- Carries both blades and the lever of a hand shear for 3 mm steel sheet, on a bench with M10 bolts.
- Datum: x forward from the lower blade's rear end, y = 0 at its cutting face, z up from the bench.
- Lower blade: x 0 to 180, y -9.6 to 0, z 28 to 63. Its top must tip both ways to set the gap. Two M8 screws along y clamp it, at x = 39 and 128, z = 39.
- Two 15.95 mm pivot shanks along y, at (x, z) = (-17, 88) and (105, 157). Blade and lever run against the frame at y = 9.8. A 31.5 mm disc spring on each shank seats at y = 28.7.
- Two links, 28 mm wide and 6 mm thick, join lever and blade, one on each side. The far link runs at y = 10 to 16, and its pins reach y = 21. With the shear shut the pins are at (x, z) = (137, 122) and (171, 92); they rise as it opens, and the arm must clear them.
- The sheet's near half (y below 0) passes at z = 63; the other half is pushed down and must pass too.
- Load: 6.75 kN down on the lower blade at x = 165, returned through the pivots, with perhaps 20% sideways; 8.1 kN at x = 90.
- Dusty workshop; 3,000 a year; no metal moulds.

The two halves of the sheet part at different heights, so the neck crosses between them: its top is at z = 57.5, and a 24° ramp leads the offcut beneath it. That shape suits a sand casting with one core. I use ductile iron 500-7, painted.

The neck is 64 mm long and about 27 mm deep. A twist of 6.75 kN × 206 mm gives about 115 MPa in shear, or 200 MPa equivalent, against a yield of 320 MPa. An 8 mm flange on the far side stiffens the beam against side thrust.

The lower blade gets a milled ledge and a land 6 mm high. Above the land the beam stands back 1.5 mm, and three M8 screws there tip the blade. Two 9 mm holes take its clamp screws.

The pivots' running face is raised, so that the arm around it can stay as cast. Recesses of 33 mm hold the springs. Three feet with open slots, 12 mm wide at the mouth, take the bench bolts.

CAD program (FreeCAD, mm):

```python
"""Frame."""

import FreeCAD as App
import Part
from FreeCAD import Vector
from math import radians, tan

BLADE_PIVOT, LEVER_PIVOT = (-17, 88), (105, 157)
GAP = 0.2  # between the blades, 7% of the thickest sheet
PIVOT_BORE = 16
SHANK_L = 30
SPRING_H = 1.5
SPRING_SEAT = 33  # its recess in the arm's back
BLADE_T = 9.6
LOWER_L = 180
SCREW_X, SCREW_Z, SCREW_HOLE = (39, 128), 39, 9
DRAFT, STOCK, EDGE, FILLET = 1, 2.5, 2, 3
NEAR_Y, PARTING_Y, WEB_Y = -28, -3.5, 12  # the beam's far face is the parting
BACK_Y, SWELL_Y, BACK_R = 33, 41, 5  # the arm's back swells toward the throat
SWELL_ANGLE, SWELL = 60, (60, 105)  # the way up the arm, and where along it the swell begins and ends to fall
KEEL = [(PARTING_Y, 5), (-16, 5.5), (-26, 17), (PARTING_Y, 17)]  # (y, z) of the rib under the beam
SEAT_Y, GUIDE_Y = -BLADE_T, GAP + BLADE_T
BEAM_REAR, BEAM_LOW, BEAM_TOP, BEAM_CORNER = -73, 15, 57.5, 9
LEDGE_Z, LAND_Z, LAND_REAR = 28, 34, 14  # the lower blade stands on a ledge, with its foot against a low land
RELIEF_Y = SEAT_Y - 1.5  # above the land the beam stands back, so that the gap can be set both ways
GAP_SCREW_Z = 50
GAP_SCREW_PITCH = 67.5
GAP_SCREW_X = [LOWER_L / 2 + i * GAP_SCREW_PITCH for i in (-1, 0, 1)]
BOSS_R, ARM_R, THROAT_X = 19.5, 11, -9
NECK_R, FLARE_R = 6, 10  # where the neck flares into the arm above, and into the beam below
THROAT_Z = 20  # the throat's floor lies under that flare
ARM_TOP = [(BEAM_REAR, 62), (-67, 80), (-26, 122), (30, 141), (LEVER_PIVOT[0], 144)]
RAMP, RAMP_TOP, NECK_Z = 24, (70, 68), (27, 35)  # from over the sheet, the arm's underside leads the offcut down past the neck, which is deepest just behind the throat
RAMP_FOOT = (RAMP_TOP[0] - (RAMP_TOP[1] - NECK_Z[0]) / tan(radians(RAMP)), NECK_Z[0])
ARM_UNDER = [(119, 146), (116, 116), (163, 74), RAMP_TOP, RAMP_FOOT, (BEAM_REAR, NECK_Z[1])]  # its nose backs the blade under the far link
GUIDE = [(-38, 70), (160, 70), (160, 180), (82, 180), (82, 146), (-38, 102)]  # raised face that blade and lever run on
FOOT_X, FOOT_W, FOOT_L = (-32, 147), 33.5, 57.5
TOE_T, ROOT_T, TOE_R = 9, 12, 4
PAD_L, RELIEF = 19, 6  # behind the toe's pad the sole rises at this angle
SLOT_W, SLOT_L = 12, 18  # for M10 bench bolts
FAR_FOOT_X, FAR_FOOT_L, FAR_HEEL = 50, 65, (14, 16, 2.5)  # third foot, under the centre of weight; its heel lies in the flange and its bolt stands clear of the arm
FLANGE = [(-44, PARTING_Y), (-5, 38), (40, 38), (125, PARTING_Y)]  # (x, y) of the flange that holds the beam against the cut's side thrust
FLANGE_Z, FLANGE_T, FLANGE_R = 12.5, 8, 30  # the offcut passes over it
PIVOTS, HEAD_Y = (BLADE_PIVOT, LEVER_PIVOT), GAP + SHANK_L


def polygon(points):
    """The face of the closed polygon through the points."""
    return Part.Face(Part.makePolygon(points + points[:1]))


def side(points, y):
    """The polygon through the (x, z) points in the upright plane at y."""
    return polygon([Vector(x, y, z) for x, z in points])


def cross(points, x):
    """The polygon through the (y, z) points in the upright plane at x."""
    return polygon([Vector(x, y, z) for y, z in points])


def level(points, z):
    """The polygon through the (x, y) points in the level plane at z."""
    return polygon([Vector(x, y, z) for x, y in points])


def contour(plate):
    """The outline of the plate's near face."""
    return min(plate.Faces, key=lambda f: f.CenterOfMass.y).OuterWire


def drafted(outline, y, reach, draft=DRAFT):
    """The outline drawn out from the upright plane at y, toward -y if reach is positive, and narrowing by the draft."""
    end = outline.makeOffset2D(-abs(reach) * tan(radians(draft)), 2).Wires[0]
    return Part.makeLoft([outline.translated(Vector(0, y, 0)), end.translated(Vector(0, y - reach, 0))], True)


def nearest_edges(body, *points):
    """The edge of the body that passes nearest to each point."""
    vertices = [Part.Vertex(*p) for p in points]
    return [min(body.Edges, key=lambda e: e.distToShape(v)[0]) for v in vertices]


def rounded(body, radius, low, high):
    """The body with a fillet on each edge that has its centre in the box from low to high."""
    box = App.BoundBox(*low, *high)
    return body.makeFillet(radius, [e for e in body.Edges if box.isInside(e.CenterOfMass)])


def foot(length, heel, heel_top, heel_r=FILLET + 1):
    """A slotted foot as cast, from the parting toward -y."""
    lean = length * tan(radians(DRAFT))
    slot_end = SLOT_W / 2 - SLOT_L * tan(radians(DRAFT))
    profile = cross(
        [(0, heel_top), (-heel, heel_top - 1), (-heel, ROOT_T), (-length, TOE_T), (-length, lean - STOCK), (0, -STOCK)],
        -FOOT_W,
    ).extrude(Vector(2 * FOOT_W, 0, 0))
    profile = profile.makeFillet(heel_r, nearest_edges(profile, (0, -heel, ROOT_T)))
    plan = level([
        (FOOT_W / 2, 0), (-FOOT_W / 2, 0), (lean - FOOT_W / 2, -length),
        (-SLOT_W / 2, -length), (-slot_end, SLOT_L - length), (slot_end, SLOT_L - length), (SLOT_W / 2, -length),
        (FOOT_W / 2 - lean, -length),
    ], -STOCK).extrude(Vector(0, 0, heel_top + STOCK))
    plan = plan.makeFillet(
        SLOT_W / 2 - 0.5, nearest_edges(plan, *[(way * slot_end, SLOT_L - length, 0) for way in (-1, 1)])
    )
    plan = plan.makeFillet(TOE_R, nearest_edges(
        plan, *[(way * x, -length, 0) for x in (SLOT_W / 2, FOOT_W / 2 - lean) for way in (-1, 1)]
    ))
    body = profile.common(plan).removeSplitter()
    # the fillet runs on round the toe and the slot
    return body.makeFillet(EDGE, nearest_edges(body, ((FOOT_W + SLOT_W) / 4, -length, TOE_T)))


def arm_outline():
    pivot, across = Vector(LEVER_PIVOT[0], 0, LEVER_PIVOT[1]), Vector(0, 1, 0)
    boss = Part.makeCylinder(BOSS_R, 2, pivot, across).rotated(pivot, across, 90)  # its seam lies within the arm
    plate = side(ARM_TOP + ARM_UNDER, 0).extrude(Vector(0, 2, 0)).fuse(boss).removeSplitter()
    return contour(rounded(plate, ARM_R, (-LOWER_L, 0.5, 0), (LOWER_L, 1.5, LEVER_PIVOT[1] - 1)))


def guide_pad():
    """The raised face of the arm, with its machining stock."""
    margin = Part.makeCylinder(2 * LOWER_L, 2 * FILLET, Vector(0, WEB_Y - 2 * FILLET, 0), Vector(0, 1, 0))
    margin = margin.cut(side(GUIDE, WEB_Y).extrude(Vector(0, -2 * FILLET, 0)))
    margin = rounded(margin, EDGE, (-LOWER_L, WEB_Y - 0.1, 1), (LOWER_L, WEB_Y + 0.1, 2 * LOWER_L))
    pad = drafted(arm_outline().makeOffset2D(-EDGE).Wires[0], WEB_Y, WEB_Y - GUIDE_Y + STOCK, 5 * DRAFT)
    return pad.cut(margin)


def throat():
    """The room between beam and arm: round at the neck, and rising to the land."""
    middle = (RELIEF_Y + WEB_Y) / 2
    bend, end = THROAT_X + (WEB_Y - RELIEF_Y) / 2, THROAT_X + 2 * LOWER_L
    land = side(
        [(LAND_REAR, THROAT_Z), (2 * LOWER_L, THROAT_Z), (2 * LOWER_L, LAND_Z), (LAND_REAR + LAND_Z - THROAT_Z, LAND_Z)],
        WEB_Y,
    ).extrude(Vector(0, RELIEF_Y - WEB_Y, 0))
    arc = Part.Arc(
        Vector(bend, WEB_Y, THROAT_Z), Vector(THROAT_X, middle, THROAT_Z), Vector(bend, RELIEF_Y, THROAT_Z)
    ).toShape()
    walls = Part.makePolygon([
        Vector(bend, RELIEF_Y, THROAT_Z), Vector(end, RELIEF_Y, THROAT_Z),
        Vector(end, WEB_Y, THROAT_Z), Vector(bend, WEB_Y, THROAT_Z),
    ])
    room = Part.Face(Part.Wire([arc] + walls.Edges)).extrude(Vector(0, 0, BEAM_TOP)).cut(land)
    room = room.makeFillet(NECK_R, nearest_edges(
        room, (LAND_REAR, 0, THROAT_Z), (LAND_REAR + LAND_Z - THROAT_Z, 0, LAND_Z)
    ))
    return room.makeFillet(FILLET, nearest_edges(room, (THROAT_X, middle, THROAT_Z)))


def arm():
    """Neck and arm as cast, from the parting toward the far side."""
    part = drafted(arm_outline(), PARTING_Y, PARTING_Y - SWELL_Y)

    fall = level([
        (SWELL[0], SWELL_Y), (SWELL[1], BACK_Y), (2 * LOWER_L, BACK_Y),
        (2 * LOWER_L, 2 * SWELL_Y), (-LOWER_L, 2 * SWELL_Y), (-LOWER_L, SWELL_Y),
    ], -LOWER_L).extrude(Vector(0, 0, 2 * LOWER_L))
    fall = rounded(fall, 2 * BOSS_R, (SWELL[0] - 1, BACK_Y - 1, -1), (SWELL[1] + 1, SWELL_Y + 1, 1))
    part = part.cut(fall.rotated(Vector(0, 0, 0), Vector(0, 1, 0), -SWELL_ANGLE))
    part = part.makeFillet(BACK_R, nearest_edges(part, (LEVER_PIVOT[0], BACK_Y, LEVER_PIVOT[1] + BOSS_R)))

    # the neck flares into the beam
    part = part.fuse(Part.makeBox(
        3 * LOWER_L, STOCK, 3 * LOWER_L, Vector(-1.5 * LOWER_L, PARTING_Y - STOCK, -1.5 * LOWER_L)
    ))
    part = rounded(part, FLARE_R, (-LOWER_L, PARTING_Y - 0.5, 0), (LOWER_L, PARTING_Y + 0.5, LOWER_L))

    # over the neck the arm is set back, and the upper blade swings there
    setback = Part.makeBox(4 * LOWER_L, BACK_Y, 2 * LOWER_L, Vector(-2 * LOWER_L, WEB_Y - BACK_Y, BEAM_TOP))
    setback = setback.makeFillet(NECK_R, nearest_edges(setback, (0, WEB_Y, BEAM_TOP)))
    part = part.cut(setback)
    part = part.common(Part.makeBox(2 * LOWER_L, 2 * LOWER_L, 2 * LOWER_L, Vector(BEAM_REAR, PARTING_Y, 0)))
    part = part.cut(throat()).removeSplitter()
    part = rounded(
        part, EDGE - 0.5, (-LOWER_L, WEB_Y - 0.1, BEAM_TOP + 2 * NECK_R), (LOWER_L, WEB_Y + 0.1, LOWER_L)
    )
    return part.fuse(guide_pad()).removeSplitter()


def beam():
    plate = side([
        (BEAM_REAR, BEAM_TOP), (BEAM_REAR, BEAM_LOW + BEAM_CORNER), (BEAM_REAR + BEAM_CORNER, BEAM_LOW),
        (LOWER_L - BEAM_CORNER, BEAM_LOW), (LOWER_L, BEAM_LOW + BEAM_CORNER), (LOWER_L, BEAM_TOP),
    ], 0).extrude(Vector(0, 2, 0))
    plate = plate.multiFuse([  # roots of the near feet
        Part.makeBox(FOOT_W - 1, 2, 2 * TOE_T, Vector(x - (FOOT_W - 1) / 2, 0, BEAM_LOW - TOE_T)) for x in FOOT_X
    ]).removeSplitter()
    plate = rounded(plate, FILLET + 2, (BEAM_REAR - 1, 0.5, BEAM_LOW - 1), (LOWER_L + 1, 1.5, BEAM_TOP - 1))
    plate = rounded(plate, FILLET, (BEAM_REAR - 1, 0.5, BEAM_TOP - 1), (LOWER_L + 1, 1.5, BEAM_TOP + 1))
    keel = cross(KEEL, FOOT_X[0]).extrude(Vector(FOOT_X[1] - FOOT_X[0], 0, 0))
    body = drafted(contour(plate), PARTING_Y, PARTING_Y - NEAR_Y)
    body = rounded(body, EDGE, (-LOWER_L, NEAR_Y - 0.1, 0), (2 * LOWER_L, NEAR_Y + 0.1, LOWER_L))
    return body.fuse(keel).removeSplitter()


def flange():
    """As cast, from the parting toward the far side; its root flares into the beam."""
    root = FLANGE_T / 2
    tip = root - (SWELL_Y - PARTING_Y) * tan(radians(DRAFT))
    section = cross([
        (PARTING_Y - STOCK, FLANGE_Z - FLANGE_T), (PARTING_Y, FLANGE_Z - FLANGE_T), (PARTING_Y, FLANGE_Z - root),
        (SWELL_Y, FLANGE_Z - tip), (SWELL_Y, FLANGE_Z + tip),
        (PARTING_Y, FLANGE_Z + root), (PARTING_Y, FLANGE_Z + FLANGE_T), (PARTING_Y - STOCK, FLANGE_Z + FLANGE_T),
    ], FLANGE[0][0]).extrude(Vector(LOWER_L, 0, 0))
    section = rounded(
        section, FILLET,
        (-LOWER_L, PARTING_Y - 0.5, FLANGE_Z - root - 0.5), (LOWER_L, PARTING_Y + 0.5, FLANGE_Z + root + 0.5),
    )
    plan = level(FLANGE, 0).extrude(Vector(0, 0, BEAM_TOP))
    plan = plan.makeFillet(FLANGE_R, nearest_edges(plan, *[(x, y, FLANGE_Z) for x, y in FLANGE[1:3]]))
    body = section.common(plan).removeSplitter()
    middle = (FLANGE[1][0] + FLANGE[2][0]) / 2
    return body.makeFillet(EDGE, nearest_edges(
        body, *[(middle, SWELL_Y, FLANGE_Z + way * FLANGE_T) for way in (-1, 1)]
    ))


def frame_casting():
    """Beam and near feet lie on one side of the parting; neck, arm, flange and far foot on the other."""
    casting = beam().cut(throat()).fuse(arm()).removeSplitter()
    near_foot = foot(FOOT_L, PARTING_Y - NEAR_Y, BEAM_LOW + 2 * FILLET)
    for x in FOOT_X:
        casting = casting.fuse(near_foot.translated(Vector(x, PARTING_Y, 0)))
    far_foot = foot(FAR_FOOT_L, *FAR_HEEL).rotated(Vector(0, 0, 0), Vector(0, 0, 1), 180)
    casting = casting.fuse(far_foot.translated(Vector(FAR_FOOT_X, PARTING_Y, 0))).removeSplitter()
    casting = casting.makeFillet(FILLET, nearest_edges(casting, (FAR_FOOT_X, PARTING_Y, KEEL[0][1])))
    casting = casting.fuse(flange()).removeSplitter()
    return casting.makeFillet(EDGE, nearest_edges(
        casting, *[(FAR_FOOT_X + way * FOOT_W / 2, WEB_Y, FLANGE_Z - FLANGE_T / 2) for way in (-1, 1)]
    ))


pad_y = PARTING_Y - FOOT_L + PAD_L
frame = frame_casting().cut(
    Part.makeBox(4 * LOWER_L, 4 * LOWER_L, LOWER_L, Vector(-2 * LOWER_L, -2 * LOWER_L, -LOWER_L))
)

# the near feet stand on their toes
for x in FOOT_X:
    frame = frame.cut(
        cross([(pad_y, 0), (0, 0), (0, -pad_y * tan(radians(RELIEF)))], x - FOOT_W).extrude(Vector(2 * FOOT_W, 0, 0))
    )

# land and ledge of the lower blade
frame = frame.cut(
    Part.makeBox(LOWER_L, PARTING_Y - SEAT_Y, SCREW_Z - LEDGE_Z, Vector(LAND_REAR, SEAT_Y, LEDGE_Z))
)

frame = frame.cut(side(GUIDE, GUIDE_Y).makeOffset2D(1).extrude(Vector(0, -STOCK, 0)))

for x, z in PIVOTS:
    start, toward = Vector(x, SWELL_Y, z), Vector(0, -1, 0)
    frame = frame.cut(Part.makeCylinder(SPRING_SEAT / 2, SWELL_Y - HEAD_Y + SPRING_H, start, toward))
    frame = frame.cut(Part.makeCylinder(PIVOT_BORE / 2, LOWER_L, start, toward))

for x in SCREW_X:
    frame = frame.cut(
        Part.makeCylinder(SCREW_HOLE / 2, SEAT_Y - NEAR_Y, Vector(x, NEAR_Y, SCREW_Z), Vector(0, 1, 0))
    )
for x in GAP_SCREW_X:
    frame = frame.cut(
        Part.makeCylinder(8 / 2, SEAT_Y - NEAR_Y, Vector(x, NEAR_Y, GAP_SCREW_Z), Vector(0, 1, 0))  # M8
    )

result = frame.removeSplitter()
Part.show(result)
```
